- The small wheel of a 3:1 toothed-belt reduction, on a servo motor.
- Datum: z 0 is the belt's middle plane; +z points away from the motor.
- Motor shaft: 19 mm, plain, without a key; from the motor's face at z -31 to its tip at z 9.
- Belt: 3GT, 25 mm wide, with 1 mm of play on each side. The large wheel has 78 teeth and no flanges, so the belt must be guided here.
- Room: a 48 mm wide window in a plate from z -31 to -15; the motor's 70 mm pilot lies behind it, in a 4 mm deep recess of the plate, and reaches z -28; a cover at z 17.8.
- Loads: 4.78 N m peak, reversing; at most 390 N across the shaft; up to 2,810 rpm.
- It must come off the motor for service.
- Need: 400 a year.

At 3:1 the wheel has 26 teeth and is 24.1 mm across the tips. Over a 19 mm shaft only 1.4 mm remains under the tooth grooves. That rules out a keyway or set screws and calls for steel, so I turn it from C45 pulley stock.

The grip moves behind the teeth, into the plate's window. There the hub is a 21 mm sleeve with a 1 mm wall, slit four times over 12 mm, and a separate clamp ring closes it on the shaft. The bore is 36 mm deep and ends in a shoulder that meets the shaft's tip, which sets the belt's line without measuring. A 16 mm hole runs on through the front.

The toothed face is 27 mm long. A separate flange sits on a 21 mm seat at each end of it. The front rim is rolled over the outer flange and ends at z 16, 1.8 mm from the cover; the clamp ring keeps the inner one.

The model, in FreeCAD:

```python
"""Motor pulley. A steel sleeve that the motor's shaft bears from inside; z = 0 is the belt's middle. Its hub is slit for the clamp ring, and its rim is staked over the outer flange."""

import math
import FreeCAD as App
import Part
from FreeCAD import Vector

WIDTH = 100
SIDE = WIDTH / 2
SLIP = 0.02
LEAD_IN = 0.5
GT3 = dict(pitch=3, line=0.381, back=1.27, tooth=1.12, tooth_r=0.8, groove=1.14, groove_r=0.85, tip_r=0.25, flank=12)
SMALL_TEETH = 26
SHORT_BELT_WIDTH = 25
BELT_PLAY, FLANGE_THICK, STAKE_LENGTH, STAKE_LAP = 1, 1.5, 1, 0.5
SMALL_FLANGE = (21, 30)
SMALL_HALF = SHORT_BELT_WIDTH / 2 + BELT_PLAY + FLANGE_THICK + STAKE_LENGTH
SHORT_HALF = SHORT_BELT_WIDTH / 2 + BELT_PLAY
SHORT_BELT_Y = -81
HUB_RING_LENGTH = 12
HUB_SLIT = 1
HUB_END, PULLEY_VENT = -SHORT_HALF - FLANGE_THICK - HUB_RING_LENGTH, 16
MOTOR_SHAFT_D = 19
MOTOR_SHAFT_LENGTH = 40
PULLEY_STOP = MOTOR_SHAFT_LENGTH + SHORT_BELT_Y + SIDE  # the shoulder in the motor pulley that meets the shaft's end


def turned(*outline):
    """A body of revolution about z, from (diameter, z) pairs."""
    points = [Vector(d / 2, 0, z) for d, z in outline]
    section = Part.Face(Part.makePolygon(points + points[:1]))
    return section.revolve(Vector(0, 0, 0), Vector(0, 0, 1), 360)


def pulley_radius(form, teeth):
    return teeth * form["pitch"] / math.tau - form["line"]


def pulley_rim(half, seat, staked):
    """The end of a flange's seat, as (diameter, z): turned as a lip, which is then rolled over the flange."""
    if staked:
        return [(seat, half - STAKE_LENGTH), (seat + 2 * STAKE_LAP, half - STAKE_LENGTH), (seat + 2 * STAKE_LAP, half)]
    return [(seat, half + STAKE_LAP), (seat - 2 * STAKE_LENGTH, half + STAKE_LAP), (seat - 2 * STAKE_LENGTH, half)]


def short_belt_teeth(teeth):
    """The toothed part of a pulley for the short belt; a tooth stands on +x. Each groove has a round floor and flanks that open outward."""
    radius, floor, flank = pulley_radius(GT3, teeth), GT3["groove_r"], math.radians(GT3["flank"])
    tip = GT3["tip_r"]
    centre = Vector(radius - GT3["groove"] + floor, 0, 0)
    along = Vector(math.cos(flank), math.sin(flank), 0)
    across = Vector(-math.sin(flank), math.cos(flank), 0)

    # the tip's round touches the flank and the outer circle
    start = centre + across * (floor + tip)
    b = start.dot(along)
    tip_centre = start + along * (math.sqrt(b**2 - start.dot(start) + (radius - tip) ** 2) - b)
    outward = tip_centre * (1 / tip_centre.Length)
    side = [
        centre + across * floor,
        tip_centre - across * tip,
        tip_centre + (outward - across).normalize() * tip,
        outward * radius,
    ]
    groove = [Vector(p.x, -p.y, 0) for p in reversed(side)] + [centre - Vector(floor, 0, 0)] + side

    step = 360 / teeth
    edges = []
    for i in range(teeth):
        turn = App.Rotation(Vector(0, 0, 1), (i + 0.5) * step)
        p = [turn.multVec(v) for v in groove]
        crest = App.Rotation(Vector(0, 0, 1), (i + 1) * step).multVec(Vector(radius, 0, 0))
        following = App.Rotation(Vector(0, 0, 1), (i + 1.5) * step).multVec(groove[0])
        edges += [
            Part.Arc(p[0], p[1], p[2]).toShape(),
            Part.LineSegment(p[2], p[3]).toShape(),
            Part.Arc(p[3], p[4], p[5]).toShape(),
            Part.LineSegment(p[5], p[6]).toShape(),
            Part.Arc(p[6], p[7], p[8]).toShape(),
            Part.Arc(p[8], crest, following).toShape(),
        ]
    section = Part.Face(Part.Wire(edges))
    section.translate(Vector(0, 0, -SHORT_HALF))
    return section.extrude(Vector(0, 0, 2 * SHORT_HALF))


staked = True

teeth, seat = short_belt_teeth(SMALL_TEETH), SMALL_FLANGE[0]
hub, mouth = seat - SLIP, Vector(0, 0, HUB_END)
wheel = teeth.fuse(
    turned((0, HUB_END), (hub, HUB_END), (hub, 0), (seat, 0), *pulley_rim(SMALL_HALF, seat, staked), (0, SMALL_HALF))
).removeSplitter()
wheel = wheel.cut(Part.makeCylinder(PULLEY_VENT / 2, SMALL_HALF - HUB_END, mouth))
wheel = wheel.cut(Part.makeCylinder(MOTOR_SHAFT_D / 2, PULLEY_STOP - HUB_END, mouth))  # H7, for the shaft of servo 80
wheel = wheel.makeChamfer(LEAD_IN / 2, [e for e in wheel.Edges if abs(e.CenterOfMass.z - HUB_END) < 0.001])
for x, y in ((seat, HUB_SLIT), (HUB_SLIT, seat)):
    wheel = wheel.cut(Part.makeBox(x, y, HUB_RING_LENGTH, Vector(-x / 2, -y / 2, HUB_END)))

result = wheel
Part.show(result)
```
